The weather cap of our vehicle charging inlet locks by a twist, and this ring is what it locks into. Datum is the flange's front face.

The ring goes permanently on a PBT-GF30 collar, 5.7 mm high, bore 80. The collar is 85.4 across up to 3.1 mm, then 84.8, with a 0.5 lead-in at its top. Two keys, 3 wide and 2.5 high, stand at left and right, out to radius 44.4.

The cap has a 75 mm disc and two opposite lugs on an 83 circle, 40 wide and 2.4 thick. They enter at top and bottom and turn 60° clockwise. Each lug has a notch across its front face, 0.6 deep with 20° flanks, 21° ahead of the lug's middle in the closing turn. The seal's free lip tip, on an 85.6 circle, stands 1.2 mm in front of the lugs' front faces and has to be bent by 1.2 mm. The cap's rim comes down outside with 89.8 bore.

It must click when shut and survive 5 N m against the stop. Outdoors, 10,000 a year; our moulds have no lifters.

Inward lips on the flange itself would need lifters. As a separate ring they are open from behind and leave a plain two-plate mould. It is injection moulded in the collar's own PBT-GF30, so the two can be welded ultrasonically.

The bore of 84.2 is 0.3 mm tight per side on the 84.8 wall and melts over 1 mm as it sinks. A skirt outside the foot traps the flash, and slots over the keys set the angle.

The lips are 2.4 mm thick: 1.2 for the gap between seal and lugs, 1.2 for the bend. Their 75.8 bore passes the disc and gives the lugs 3.6 mm of hold. Notches of 40.8 let the lugs in, and ramps rising 1.5 mm over 10 draw the cap down. Ridges 0.5 mm high with 20° flanks make the click.

At 5 N m each stop takes 72 N (lever 34.5 mm), 9.5 MPa on its face. The front is flat and unbroken outside the notches, for the seal and the welding horn.

The model, in build123d:

```python
"""Bayonet ring. z = 0 is its front face and +z points to the rear, so the flange's front face is at z = 11.3; the top is +x."""

from math import radians, tan
from build123d import *

DRAFT = 1
WALL = 2.5
FLANGE_Z = 11.3
WELD_TRAVEL = 1
WELD_LEAD = 0.5
WELD_PLAY = 0.1
RING_D = 88.8
RING_BORE = 84.2
COLLAR_Z = 5.6
COLLAR_FOOT_D = 85.4
KEY_W, KEY_H = 3, 2.5
LUG_W = 40
LIP_BORE, LIP_TOP, LOCK_ANGLE, RAMP_L, RAMP_RISE, STOP_H = 75.8, 2.4, 60, 10, 1.5, 2
DETENT_ANGLE, DETENT_H, DETENT_CREST, DETENT_FLANK = 21, 0.5, 0.6, 20  # the angle is ahead of the lug's middle
UP = (Align.CENTER, Align.CENTER, Align.MIN)


def level(z):
    return Plane.XY.offset(z)


def detent(z, angle, play=0):
    """A ridge across both lips; with play, the notch in both lugs that drops over it."""
    height = DETENT_H + play
    with BuildPart() as ridge:
        with BuildSketch(Plane.YZ.rotated((0, 0, angle))), Locations((0, z)):
            Trapezoid(DETENT_CREST + 2 * height / tan(radians(DETENT_FLANK)), height, DETENT_FLANK, align=(Align.CENTER, Align.MIN))
        extrude(amount=RING_BORE / 2 + 1, both=True)
    return ridge.part


def keyways():
    with BuildPart() as room:
        with BuildSketch(level(FLANGE_Z)):
            Rectangle(KEY_W + 2 * WELD_PLAY, RING_D + WALL)
        extrude(amount=-KEY_H - 2 * WELD_PLAY, taper=DRAFT)
    return room.part


# Welded on the housing's collar, so that its lips leave a plain mould
notch, bore, skirt = LUG_W + 0.8, RING_BORE / 2, COLLAR_FOOT_D / 2 + WELD_PLAY
step = COLLAR_Z + WELD_LEAD + WELD_TRAVEL
with BuildPart() as ring:
    with BuildSketch():  # two lips
        Circle(bore + 1)
        Circle(LIP_BORE / 2, mode=Mode.SUBTRACT)
        Rectangle(RING_D, notch, mode=Mode.SUBTRACT)
    extrude(amount=LIP_TOP, taper=DRAFT)
    add(detent(LIP_TOP, LOCK_ANGLE + DETENT_ANGLE))
    with Locations(level(LIP_TOP)):
        Cylinder(LIP_BORE / 2 + 0.3, STOP_H, align=UP, mode=Mode.SUBTRACT)
    for angle in (0, 180):  # ramps
        with BuildSketch(Plane.YZ.rotated((0, 0, angle))), Locations((notch / 2, LIP_TOP)):
            Polygon((0, 0), (0, -RAMP_RISE), (RAMP_L, 0), align=None)
        extrude(amount=RING_D / 2, mode=Mode.SUBTRACT)
    with BuildSketch(level(LIP_TOP - 1)):  # stops at both ends of the turn
        with PolarLocations(0, 2, LOCK_ANGLE), Locations((0, LUG_W / 2)):
            Rectangle(RING_D / 2, WALL, align=Align.MIN)
        with PolarLocations(0, 2), Locations((0, -notch / 2 - WALL - 0.1)):
            Rectangle(RING_D / 2, WALL, align=Align.MIN)
        Circle(bore + 1, mode=Mode.INTERSECT)
        Circle(LIP_BORE / 2 + 0.3, mode=Mode.SUBTRACT)
    extrude(amount=STOP_H + 1)
    with BuildSketch(Plane.XZ):  # wall: a flat face for horn and seal, the shearing step, and a skirt that traps the flash
        Polygon((bore - 0.1, 0), (RING_D / 2 - 0.1, 0), (RING_D / 2 + 0.1, FLANGE_Z), (skirt + 0.05, FLANGE_Z),
                (skirt, step), (bore, step), align=None)
    revolve()
    add(keyways(), mode=Mode.SUBTRACT)

result = ring.part
```
